A hand valve for an air hoist has two stepped bores, each with a spring-closed plunger. This part guides the plunger, seals the bore and gives the plunger's washer its seat.

Depths are from the valve's face:
- Recess 20.1 mm, to 1.5; bore 14 mm, to 19; bore 12 mm beyond. Both bores have lead-ins.
- A 5 mm air port enters at 16; the other port is beyond 24.8.
- An M3 tapped hole stands 11 mm from the bore's axis.
- Plunger: 3.96 mm stem with an O-ring at 5 (1 mm cord, 2.25 mm groove); 2 mm waist from 11.5. It is fitted from the inner end and moves 4.6 inward.
- Its 8 mm rubber washer closes toward the face, free surface at 24.6, with 15 N.
- 6.9 bar from either port, pushing outward with up to 106 N.
- 300 a year.

Guide, seals and seat share one axis, so I turn them together, in free-cutting brass with a nickel coat.

Two O-ring grooves, at 9 and 21.5 mm, stand either side of the air port. Each ring belongs to its own bore step, so neither scrapes over the port. Between them a 10 mm waist and 4 mm cross holes bring the air inside.

The guide bore is 4 mm. Further in it opens to 4.7 mm, so the stem's O-ring passes the cross holes untouched and a ramp leads it into the guide. The seat is a raised rim 5.2 mm across at 24.8 mm, pressing 0.2 mm into the washer. Being hardly wider than the stem, it lets 6.9 bar lift with only 6 N against the spring's 15.

The flange stands 0.1 mm proud, notched for an M3 screw whose head clamps it.

The part in build123d (millimetres):

```python
"""Valve insert."""

from collections import namedtuple
from math import radians, tan
from build123d import *

X, Y, Z = Vector(1, 0, 0), Vector(0, 1, 0), Vector(0, 0, 1)
ON_BASE = (Align.CENTER, Align.CENTER, Align.MIN)
Thread = namedtuple("Thread", "d pitch drill")
M3 = Thread(3, 0.5, 2.5)
M4 = Thread(4, 0.7, 3.3)
M5 = Thread(5, 0.8, 4.2)
CLEAR = {M3: 3.4, M4: 4.5, M5: 5.5}
DRILL_POINT = 118
Bore = namedtuple("Bore", "at along d depth thread tapped", defaults=(None, 0))
INSERT_FLANGE = 20
INSERT_RIM = 1.5
INSERT_EYE = 7
INSERT_EYE_DEPTH = 0.8
INSERT_PROUD = 0.1  # of the valve's face, so that the screw clamps the flange
KEEPER_RADIUS = 11
INSERT_D, INSERT_NOSE_D, INSERT_LENGTH, INSERT_BORE, INSERT_CROSS = 13.95, 11.95, 24, 4, 4
INSERT_GROOVES, GROOVE_W = ((9, 11.6), (21.5, 9.5)), 2  # middle and diameter
INSERT_WAIST, INSERT_WAIST_D, INSERT_WAIST_W = 16, 10, 6
THROAT_D, THROAT_END, THROAT_RAMP = 4.7, 13.5, 1  # the stem's O-ring passes the cross holes untouched, and the ramp leads it into its bore
POPPET_SEAT, POPPET_SEAT_D, POPPET_SEAT_ROOT = 24.8, 5.2, 6.8  # a raised rim, little wider than the stem: the supply lifts 6 N off it


def seat(point, axis=Z, turn=0):
    """The place of a piece whose own z lies along axis."""
    return Location(Plane(point, x_dir=Y if abs(axis.X) == 1 else X, z_dir=axis)) * Rot(0, 0, turn)


def half_section(points):
    """A sketch of (radius, z) points, to revolve about z."""
    with BuildSketch(Plane.XZ) as section:
        with BuildLine():
            Polyline(points, close=True)
        make_face()
    return section.sketch


def steps(*lengths):
    """The half section of a solid stepped shaft: (diameter, from z, to z) for each step."""
    return half_section([(0, lengths[0][1]), *[(d / 2, z) for d, *ends in lengths for z in ends], (0, lengths[-1][2])])


def drill(*bores):
    """Cuts drilled and tapped holes, with the drill's point, from the piece in hand."""
    for bore in bores:
        radius, point = bore.d / 2, bore.d / 2 / tan(radians(DRILL_POINT / 2))
        mouth = [(bore.thread.d / 2, 0), (bore.thread.d / 2, bore.tapped), (radius, bore.tapped)] if bore.thread else [(radius, 0)]
        section = half_section([(0, 0), *mouth, (radius, bore.depth), (0, bore.depth + point)])
        revolve(seat(bore.at, bore.along) * section, Axis(bore.at, bore.along), mode=Mode.SUBTRACT)


def rim(part, z, radius):
    """The circular edges of that radius at height z."""
    return [e for e in part.edges().filter_by(GeomType.CIRCLE) if abs(e.arc_center.Z - z) < 1e-3 and abs(e.radius - radius) < 1e-3]


INSERT_BORES = [Bore((0, INSERT_WAIST_D / 2, INSERT_WAIST), -Y, INSERT_CROSS, INSERT_WAIST_D + 1)]

with BuildPart() as insert:
    revolve(steps((INSERT_FLANGE, -INSERT_PROUD, INSERT_RIM), (INSERT_D, INSERT_RIM, INSERT_WAIST), (INSERT_NOSE_D, INSERT_WAIST, INSERT_LENGTH)), Axis.Z)
    chamfer(rim(insert, INSERT_LENGTH, INSERT_NOSE_D / 2), 0.3)
    with Locations((0, 0, INSERT_LENGTH)):
        Cone(POPPET_SEAT_ROOT / 2, POPPET_SEAT_D / 2, POPPET_SEAT - INSERT_LENGTH, align=ON_BASE)
    for middle, width, d in (*[(z, GROOVE_W, d) for z, d in INSERT_GROOVES], (INSERT_WAIST, INSERT_WAIST_W, INSERT_WAIST_D)):
        with BuildSketch(Plane.XZ):
            with Locations((d / 2, middle)):
                Rectangle(INSERT_D, width, align=(Align.MIN, Align.CENTER))
        revolve(axis=Axis.Z, mode=Mode.SUBTRACT)
    bore, throat = INSERT_BORE / 2, THROAT_D / 2
    revolve(half_section([
        (0, -INSERT_PROUD), (INSERT_EYE / 2, -INSERT_PROUD), (INSERT_EYE / 2, INSERT_EYE_DEPTH), (bore, INSERT_EYE_DEPTH),
        (bore, THROAT_END - THROAT_RAMP), (throat, THROAT_END), (throat, POPPET_SEAT), (0, POPPET_SEAT),
    ]), Axis.Z, mode=Mode.SUBTRACT)
    with Locations((KEEPER_RADIUS, 0)):
        Hole(CLEAR[M3] / 2)
    drill(*INSERT_BORES)

result = insert.part
```
